A front rotor of a load-carrying drone needs its propeller; seen from above it turns clockwise.

- Seat: a flat motor cap, 13 mm across, with a 5 mm shaft rising 21 mm from it. The shaft's thread starts 4 mm above the seat.
- An M5 lock nut, 7.1 mm high with an 11.8 mm flange, clamps it from above.
- Room: the body stands 108 mm from the axis, and the next rotor's axis is 244 mm away. Tips of neighbouring rotors should clear each other by 40 mm.
- Thrust: 10 N in steady hover, 25 N at 18,000 rpm. The motor gives 0.38 N m at most.
- Dust, light rain, and knocks from grass and twigs.
- It must run in balance without machining after it is formed.
- 2,000 a year.

Half of 244 − 40 mm allows a radius of 102 mm, and the blades use it: 203 mm across. Three blades give more area than two within that circle, and the 102 mm pitch is meant to suit the motor's torque.

Glass-filled nylon, PA6-GF30, is tough enough for twigs, and moulding gives the twisted blades in one shot. The blade is 4.1 mm thick near the hub, where the pull is greatest, and 1 mm at the tip. Seen from above it is widest, 21 mm, at 43 mm radius. Fillets of 0.8 mm ease the roots. Root stress at 18,000 rpm is estimated at 44 MPa and must be tested, with the nylon damp.

The hub is 16 mm across and 9 mm high. Three pockets from below, between the roots, avoid thick plastic that would sink and upset the balance. The bore is 5.05 mm at the seat and opens upward for draft, to 5.22 mm at the top, so its pin stands in the mould's upper half. The plain shaft above the seat holds the hub within 0.03 mm of centre. A bore that opened downward, like the pockets, wouldn't centre it well enough to run in balance: the narrow end would lie round the thread, whose crests may be only 4.83 mm across, and where the plain shaft ends the bore would already be 5.15 mm, so the hub could sit 0.07 mm off centre.

The model, in CadQuery:

```python
"""Clockwise propeller."""

import math
import cadquery as cq

DRAFT = 1
BLADES, PROP_PITCH, HUB_D, HUB_BORE, HUB_CROWN, BORE_DRAFT, ROOT_R = 3, 102, 16, 5.05, 0.15, 0.55, 0.8
HUB_H = 9
HUB_POCKET_AT, HUB_POCKET_W, HUB_POCKET_ARC, HUB_ROOF = 4.8, 2, 64, 2.5  # between the blades' roots
BLADE_TAIL, BLADE_CAMBER, BLADE_DROOP = 0.5, 0.04, 2
BLADE_ROWS = [  # radius, leading edge, trailing edge, thickness, height of the nose, steepest angle
    (4, 5, -5, 4.4, 5.7, 14), (9, 5.5, -5.8, 4.1, 6.1, 16), (14, 6.7, -7.2, 3.6, 6.9, 19), (20, 8, -9, 3, 7.7, 21), (27, 9.1, -10.3, 2.5, 8, 23), (35, 10.1, -10.6, 2.2, 8, 23),
    (43, 10.6, -10.4, 2, 8, 23), (51, 10.5, -9.9, 1.9, 8, 23), (59, 10.2, -9.1, 1.7, 7.7, 23), (67, 9.6, -8.3, 1.6, 7.2, 23), (75, 8.6, -7.7, 1.4, 6.7, 23), (82, 7.2, -7.5, 1.4, 6.4, 23),
    (88, 5.5, -7.5, 1.3, 6.2, 23), (94, 3.2, -7.8, 1.2, 5.9, 23), (98, 1, -8, 1.1, 5.7, 23), (100.2, -0.8, -7.3, 1, 5.5, 23), (101.4, -2.8, -5.8, 1, 5.2, 23)]


def blade_line(row, hand, u):
    """A point of a blade's camber line, at u from the leading (0) to the trailing edge (1)."""
    radius, leading, trailing, _, nose, steepest = row
    chord = leading - trailing
    rise = chord * min(PROP_PITCH / (2 * math.pi * radius), math.tan(math.radians(steepest)))
    height = nose - rise * u + BLADE_CAMBER * chord * 4 * u * (1 - u)
    return cq.Vector(radius, hand * (leading - chord * u), height - BLADE_DROOP * (radius / BLADE_ROWS[-1][0]) ** 2)


def blade_section(row, hand):
    """An aerofoil from its tail's land, round its nose and back; thickest at a third of the chord."""
    tail = max(BLADE_TAIL, 0.3 * row[3])
    stations = [k / 8 for k in range(-8, 9)]
    points = [blade_line(row, hand, t * t) + cq.Vector(0, 0, 1.3 * (row[3] - tail) * t * (1 - t * t) + tail / 2 * math.tanh(8 * t)) for t in stations]
    return cq.Wire.assembleEdges([cq.Edge.makeSpline(points, parameters=stations), cq.Edge.makeLine(points[-1], points[0])])


def hub_pocket():
    """A curved slot about +x, drafted from below."""
    half = math.radians(HUB_POCKET_ARC / 2)
    inner, outer = HUB_POCKET_AT - HUB_POCKET_W / 2, HUB_POCKET_AT + HUB_POCKET_W / 2
    x, y = math.cos(half), math.sin(half)
    return (
        cq.Workplane("XY")
        .moveTo(outer * x, -outer * y)
        .threePointArc((outer, 0), (outer * x, outer * y))
        .tangentArcPoint((inner * x, inner * y), relative=False)
        .threePointArc((inner, 0), (inner * x, -inner * y))
        .tangentArcPoint((outer * x, -outer * y), relative=False)
        .close()
        .extrude(HUB_H - HUB_ROOF, taper=DRAFT)
    )


def at_root(edge):
    """Whether an edge is where a blade meets the hub."""
    points = [edge.positionAt(t) for t in (0, 0.5, 1)]
    return edge.geomType() == "BSPLINE" and all(math.hypot(p.x, p.y) < HUB_D / 2 + 0.1 for p in points)


def propeller(hand):
    """hand: 1 turns anticlockwise seen from above, -1 clockwise."""
    rim, between = HUB_D / 2 - HUB_CROWN, 180 / BLADES
    blade = cq.Workplane(obj=cq.Solid.makeLoft([blade_section(row, hand) for row in BLADE_ROWS]))
    prop = (
        cq.Workplane("XZ")
        .moveTo(rim, 0)
        .threePointArc((HUB_D / 2, HUB_H / 2), (rim, HUB_H))  # crowned, for draft both ways
        .lineTo(0, HUB_H)
        .lineTo(0, 0)
        .close()
        .revolve(360, (0, 0, 0), (0, 1, 0))
        .rotate((0, 0, 0), (0, 0, 1), between)
    )
    for k in range(BLADES):
        prop = prop.union(blade.rotate((0, 0, 0), (0, 0, 1), 2 * k * between))
    prop = prop.edges().filter(at_root).fillet(ROOT_R)

    pocket = hub_pocket()
    for k in range(BLADES):  # cored from below
        prop = prop.cut(pocket.rotate((0, 0, 0), (0, 0, 1), (2 * k + 1) * between))
    bore = cq.Solid.makeCone(HUB_BORE / 2, HUB_BORE / 2 + HUB_H * math.tan(math.radians(BORE_DRAFT)), HUB_H)
    return prop.cut(cq.Workplane(obj=bore))  # narrow at the seat, where the plain shaft centres it


result = propeller(-1)
```
